- The gripping face of a jaw that clamps a row of four beer crates from its end. Two jaws lift 72 kg by friction alone.
- Datum: the middle of the end crate's lower edge.
- Crate wall: plastic, 400 mm wide. It is plain up to 167 mm; above that is a hand hole 270 mm wide.
- The jaw must stay at least 10 mm above the crate's underside, to clear what the row is set down on.
- Backing: a flat, stiff aluminium plate, made to the pad's outline.
- Clamping force: 2.7 kN, at every pick.
- Crates vary a little in size, stand slightly askew and may be wet.
- Worn pads are replaced.
- 600 a year.

Each pad must hold half the row, 353 N, with 2.7 kN behind it. That needs a friction of 0.13. Natural rubber on dry plastic gives about 0.5, nearly four times as much, and it stands up to being rubbed at every pick.

Wet crates are another matter. A plain face would give the water no way out, and on a film of it the friction can fall below 0.13, so that the row drops. So the face has sixteen upright grooves, 3 mm wide and 3 mm deep, every 20 mm, and no water under it is as much as 10 mm from a way out. How well the rubber then grips a wet wall isn't known: until a wet row has been lifted and swung on trial, with nobody near, the pad is fit for dry crates only.

The pad is 340 mm wide and 110 mm high. It covers most of the plain wall, and its height fits between the 10 mm clearance below and the hand hole at 167 mm, where it would press on an edge. The grooves leave 32,100 mm² to press on the crate. Over that the pressure is only 0.08 MPa, so the crate isn't dented.

A thickness of 15 mm lets the rubber take up small bumps in the wall. Under that pressure it yields by well under 1 mm, so it can't follow a crate that stands askew: 1° is already 6 mm over the pad's width. The jaws push such a crate square, as 2.7 kN easily slides its 18 kg. The corners have a radius of 6 mm, so that they don't start to peel.

There are no holes or screws in the gripping face: the pad is cut from sheet, grooved with a hot blade and glued to its backing, and a worn one is replaced. That must be done before the grooves are worn away, or a wet row can drop.

The model, in build123d:

```python
"""Jaw pad. The origin is the middle of its gripping face, 68 mm above the middle of the crate's lower edge; x runs along the crate's wall, y up and z toward the backing."""

import math
from typing import NamedTuple
from build123d import *

LEAD_IN = 0.8
X, Y, Z = Vector(1, 0, 0), Vector(0, 1, 0), Vector(0, 0, 1)


class Pocket(NamedTuple):
    """A milled pocket, whose outline lies on the plane of its floor. stock: the most that stands inside its wall before."""
    floor: Plane
    circles: list
    depth: float
    stock: float

    @property
    def out(self):
        return self.floor.z_dir

    def solid(self):
        rims = [outline(self.circles, z, grow).outer_wire() for z, grow in ((0, 0), (self.depth - LEAD_IN, 0), (self.depth, LEAD_IN))]
        return self.floor * Solid.make_loft(rims, ruled=True)


class Flat(NamedTuple):
    """Oblong cuts: each has its floor at its spot and is open for depth along the way out; their length lies along the way named."""
    spots: list
    out: Vector
    length: float
    width: float
    depth: float
    corner: float = 11
    along: Vector = X

    def tool(self):
        turn = Plane((0, 0, 0), z_dir=self.out).location.inverse() * Plane((0, 0, 0), self.along, self.out).location
        return turn * Solid.extrude(outline(oblong(self.length, self.width, self.corner)), Z * self.depth)


def standing(spot, out):
    return Plane(Vector(spot), z_dir=out).location


def machine(*features):
    """Cuts holes, seats, flats, grooves and pockets out of the piece that is being built."""
    for feature in features:
        if isinstance(feature, Pocket):
            add(feature.solid(), mode=Mode.SUBTRACT, clean=False)
        else:
            tool = feature.tool()
            add([standing(spot, feature.out) * tool for spot in feature.spots], mode=Mode.SUBTRACT, clean=False)


def oblong(length, width, corner, centre=(0, 0)):
    return [(centre[0] + i * (length / 2 - corner), centre[1] + j * (width / 2 - corner), corner) for i, j in ((-1, -1), (1, -1), (1, 1), (-1, 1))]


def outline(circles, z=0.0, grow=0.0):
    """The face inside a line laid anticlockwise round circles (x, y, radius). A negative radius is a hollow curve, 0 a sharp corner, and a radius alone an arc that touches both neighbours."""
    def circle(before, this, after):
        if isinstance(this, tuple):
            return Vector(*this[:2], z), this[2] + grow
        a, b, to_a, to_b = Vector(*before[:2], z), Vector(*after[:2], z), abs(this - before[2]), abs(this - after[2])
        way = (b - a).normalized()
        along = (to_a ** 2 - to_b ** 2) / (2 * (b - a).length) + (b - a).length / 2
        return a + way * along + Z.cross(way) * math.copysign(math.sqrt(to_a ** 2 - along ** 2), this), this + grow

    circles = [circle(*three) for three in zip(circles[-1:] + circles, circles, circles[1:] + circles[:1])]
    if len(circles) == 1:
        return Face(Wire.make_circle(circles[0][1], Plane(circles[0][0])))
    pairs = list(zip(circles, circles[1:] + circles[:1]))
    ways = [math.atan2((b - a).Y, (b - a).X) + math.asin(round((ra - rb) / (b - a).length, 12)) for (a, ra), (b, rb) in pairs]
    right = lambda way: Vector(math.sin(way), -math.cos(way))
    edges = []
    for ((a, ra), (b, rb)), before, way in zip(pairs, ways[-1:] + ways, ways):
        if ra:
            turn = (way - before) % math.tau - math.tau * (ra < 0)
            edges.append(Edge.make_three_point_arc(*(a + right(before + turn * t) * ra for t in (0, 0.5, 1))))
        if (b - a).length - abs(ra - rb) > 1e-6:
            edges.append(Edge.make_line(a + right(way) * ra, b + right(way) * rb))
    return Face(Wire(edges))


def plate_piece(circles, thickness, *features):
    with BuildPart() as piece:
        extrude(outline(circles), thickness, dir=Z)
        machine(*features)
    return piece.part


PAD = oblong(340, 110, 6)
PAD_RUBBER = 15
GROOVES = Flat([(x, 0, 3) for x in range(-150, 151, 20)], -Z, 120, 3, 4, 0, Y)  # 3 wide and 3 deep, open at both ends: they let the water out on wet crates

result = plate_piece(PAD, PAD_RUBBER, GROOVES)
```
